Enclose the long side of a towing robot between its end covers. One shape serves both sides; 600 a year. Datum: floor level at the robot's centre; x outward, y along, z up.

- Fixing points: M4 threads at y = ±193, z = 64 and 184, in steel lips whose outer faces are at x = 236. The screws have rubber washers under their heads, 9 across and 1 thick.
- End covers finish at x = 192, with their faces at y = ±379.
- A plate inside has its edge at x = 222 and its top at z = 233. The cover closes over it.
- A scanner looks out above z = 241.
- Drive wheel: outer face at x = 220.
- The robot's castors swivel at (170, ±294) and are 100 high.
- The towed cart's castors swivel freely at (305, ±250): wheels 100 × 32, trail 25.
- Keep at least 30 mm off the floor.
- It is wiped daily, bumped by carts, and removed for repairs.

A large shallow shell at 600 a year suits vacuum forming: 3 mm white ABS over one tool, then routed. It is pulled outward, so the ledge on top has 3° of draft. The ledge rises inward to about z = 238, below the scanner's view.

The inner face lies on the steel lips, which puts the outside at x = 239. The corners are cut back at a slant to meet the end covers with a 0.5 mm seam, and rounded to 25 mm.

The lower edge is 36 mm off the floor between y = ±198. From there it climbs to 123 mm at y = ±228, which clears the robot's own castors and the swing of the cart's wheels.

The four screw holes are slots, 6.5 × 4.5 mm, lying along the robot. Over the 386 mm between screws, ABS grows by about 1 mm in 30 °C. The slots let it, as long as the rubber washers are fitted: a bare screw head would clamp the plastic to the lip.

The model, in build123d:

```python
"""Side cover."""

import math
from build123d import *

LENGTH, WIDTH, HEIGHT = 760, 480, 385
SKIN = 3  # wall of the ABS covers
SEAM = 0.5
FACE_X, FACE_Y = WIDTH / 2 - 1, LENGTH / 2 - 1  # outer faces of the lower covers
SKIRT_Z, ARCH_Z, LEDGE_Z = 36, 123, 236
CORNER_X, CORNER_Y, CORNER_R = 192, 327, 25  # the chamfered corners
SKIRT_R = 22
SKIRT_Y, ARCH_Y = 198, 228  # the side arches leave room for the cart's castors to swing
LEDGE_R = 7
LEDGE_DRAFT = 3
SIDE_SCREW_Y, SIDE_SCREW_Z = 193, (64, 184)
WAIST_X = 222
CLEAR = {3: 3.4, 4: 4.5, 5: 5.5, 6: 6.6, 8: 9, 12: 13}
BASE = (Align.CENTER, Align.CENTER, Align.MIN)
CUT = Mode.SUBTRACT


def tan(degrees):
    return math.tan(math.radians(degrees))


def side_body(inset=0, more=0):
    """The right side cover's outside or inside; more carries it on past its trimmed edges."""
    slope = (FACE_Y - CORNER_Y) / (FACE_X - CORNER_X)
    x0, x1 = CORNER_X + SEAM - more, FACE_X - inset
    y0, y1 = (CORNER_Y + (FACE_X - x) * slope - inset * math.hypot(1, slope) for x in (x0, x1))
    with BuildPart() as body:
        with BuildSketch(Plane.XY.offset(SKIRT_Z - more)) as plan:
            Polygon((x0, -y0), (x1, -y1), (x1, y1), (x0, y0), align=None)
            fillet(plan.vertices().group_by(Axis.X)[-1], CORNER_R - inset)
        extrude(amount=LEDGE_Z + more)
        split(bisect_by=Plane((WAIST_X + 5, 0, LEDGE_Z - inset), z_dir=(tan(LEDGE_DRAFT), 0, 1)), keep=Keep.BOTTOM)
        fillet([edge for edge in body.faces().sort_by(Axis.Z)[-1].edges() if edge.center().X > x0 + 1], LEDGE_R + SKIN - inset)
    return body.part


def side_arches():
    """What is trimmed off a side cover round the castors, in y and z."""
    with BuildSketch() as arches:
        Polygon((0, 0), (0, SKIRT_Z), (SKIRT_Y, SKIRT_Z), (ARCH_Y, ARCH_Z), (FACE_Y + 20, ARCH_Z), (FACE_Y + 20, 0), align=None)
        fillet([v for v in arches.vertices() if SKIRT_Y - 1 < v.X < ARCH_Y + 1], SKIRT_R)
        mirror(about=Plane.YZ)
    return arches.sketch


SIDE_SCREWS = [(y, z) for y in (-SIDE_SCREW_Y, SIDE_SCREW_Y) for z in SIDE_SCREW_Z]
SIDE_HOLE = 6.5

with BuildPart() as cover:
    add(side_body())
    add(side_body(SKIN, 1), mode=CUT)
    Box(WIDTH, 2 * (FACE_Y - 2), HEIGHT, align=BASE, mode=Mode.INTERSECT)  # blunts the edges at the seams
    with BuildSketch(Plane.YZ):
        add(side_arches())
        with Locations(*SIDE_SCREWS):
            SlotOverall(SIDE_HOLE, CLEAR[4])
    extrude(amount=WIDTH, mode=CUT)

result = cover.part
```
